The tray is the ballast platform and main cross-member of a towed lawn aerator. Positions are from the middle of its floor's underside: x across the machine, y fore and aft.

- It joins two end plates with M8 bolts that have 8 mm square necks: through the front and rear walls at x = ±449 and ±474, 17 mm up, and through the floor at x = ±472, y = 0.
- Four more such bolts hold the tow brackets under the floor, at x = ±167, y = ±86; each bracket pushes with up to 430 N.
- It fits between the end plates' flanges, 214 mm apart, and between their bends, 988 mm apart.
- The end plates support it 1000 mm apart. It carries 670 N of sandbags or blocks, spread over the middle 600 mm.
- The owner straps the ballast down, and rain must run out.
- Nuts are tightened from outside, with nobody holding the heads.
- 10,000 a year.

A channel gives a wide floor and two stiff edges from one sheet. I fold it from 2 mm S235, 986 mm long and 213.4 mm wide, which leaves 1 mm at each end and 0.3 mm at each side for paint and scatter. A turret press and a brake make it without a metre-long die; then it is powder coated.

The walls are 33 mm high. Each has four 13 mm strap holes at a pitch of 246 mm. The section through the inner ones is the weakest: 109 Nm on 907 mm³ gives 120 MPa at the rim, about half of yield. That holds for spread ballast only; a heap in the middle would dent the floor. How it takes the tow brackets' loads is to be tested.

Eighteen 35 mm holes drain the floor. The bolt holes are 9 mm squares, so they hold the necks while the nuts are turned.

The model, in FreeCAD:

```python
"""Tray."""

import FreeCAD as App
import Part
from FreeCAD import Vector

WIDTH, DEPTH = 1000, 220
TOP_Z, FLOOR_Z = 296, 263  # rim and underside of the tray
SQUARE = 9
SQUARE_R = 1
PLATE_T, PLATE_BEND_R = 3, 3
WALL_BOLT_Z, WALL_BOLT_INSETS, FLOOR_BOLT_INSET = 280, (26, 51), 28
PLATE_X = WIDTH / 2
PLATE_BEND = PLATE_T + PLATE_BEND_R
TRAY_T, TRAY_BEND_R = 2, 2
TRAY_END_GAP, TRAY_SIDE_GAP = 1, 0.3  # room for paint and scatter; the bolts draw the sides shut
TRAY_L, TRAY_W, TRAY_H = WIDTH - 2 * (PLATE_BEND + TRAY_END_GAP), DEPTH - 2 * (PLATE_T + TRAY_SIDE_GAP), TOP_Z - FLOOR_Z
DRAIN_D, DRAIN_PITCH, DRAIN_COUNT = 35, (167, 66), (6, 3)
STRAP_D, STRAP_PITCH, STRAP_COUNT = 13, 246, 4
TUBE = 22
TOW_X = 205
TOW_OFFSET = TOW_X - TUBE / 2
BRACKET_Y = 86
BRACKET_HOLE = 27
SIDES = (-1, 1)
END_BOLTS = [(s * (PLATE_X - FLOOR_BOLT_INSET), 0) for s in SIDES]
BRACKET_BOLTS = [(s * (TOW_OFFSET - BRACKET_HOLE), e * BRACKET_Y) for s in SIDES for e in SIDES]
WALL_BOLT_XS = [s * (PLATE_X - inset) for s in SIDES for inset in WALL_BOLT_INSETS]


def trough(width, radius, floor_z):
    """Block as long as the tray, with its two long bottom edges rounded."""
    block = Part.makeBox(TRAY_L, width, TRAY_H, Vector(-TRAY_L / 2, -width / 2, floor_z))
    edges = [e for e in block.Edges if e.Length > width and e.CenterOfMass.z < floor_z + 1]
    return block.makeFillet(radius, edges)


def square_bar(length):
    """Square bar up from the origin, with its long edges rounded."""
    bar = Part.makeBox(SQUARE, SQUARE, length, Vector(-SQUARE / 2, -SQUARE / 2, 0))
    edges = [e for e in bar.Edges if abs(e.tangentAt(e.FirstParameter).z) > 0.5]
    return bar.makeFillet(SQUARE_R, edges)


def spaced(pitch, count):
    """Evenly spaced positions, centred on zero."""
    return [(i - (count - 1) / 2) * pitch for i in range(count)]


tray = trough(TRAY_W, TRAY_BEND_R + TRAY_T, 0).cut(trough(TRAY_W - 2 * TRAY_T, TRAY_BEND_R, TRAY_T))

drains = [
    Part.makeCylinder(DRAIN_D / 2, TRAY_T, Vector(x, y, 0))
    for x in spaced(DRAIN_PITCH[0], DRAIN_COUNT[0])
    for y in spaced(DRAIN_PITCH[1], DRAIN_COUNT[1])
]
floor_bolt = square_bar(TRAY_T)
floor_bolts = [floor_bolt.translated(Vector(x, y, 0)) for x, y in END_BOLTS + BRACKET_BOLTS]

wall_z = WALL_BOLT_Z - FLOOR_Z
straps = [
    Part.makeCylinder(STRAP_D / 2, TRAY_W, Vector(x, TRAY_W / 2, wall_z), Vector(0, -1, 0))
    for x in spaced(STRAP_PITCH, STRAP_COUNT)
]
wall_bolt = square_bar(TRAY_W).rotated(Vector(0, 0, 0), Vector(1, 0, 0), 90)
wall_bolts = [wall_bolt.translated(Vector(x, TRAY_W / 2, wall_z)) for x in WALL_BOLT_XS]

result = tray.cut(drains + floor_bolts + straps + wall_bolts)
Part.show(result)
```
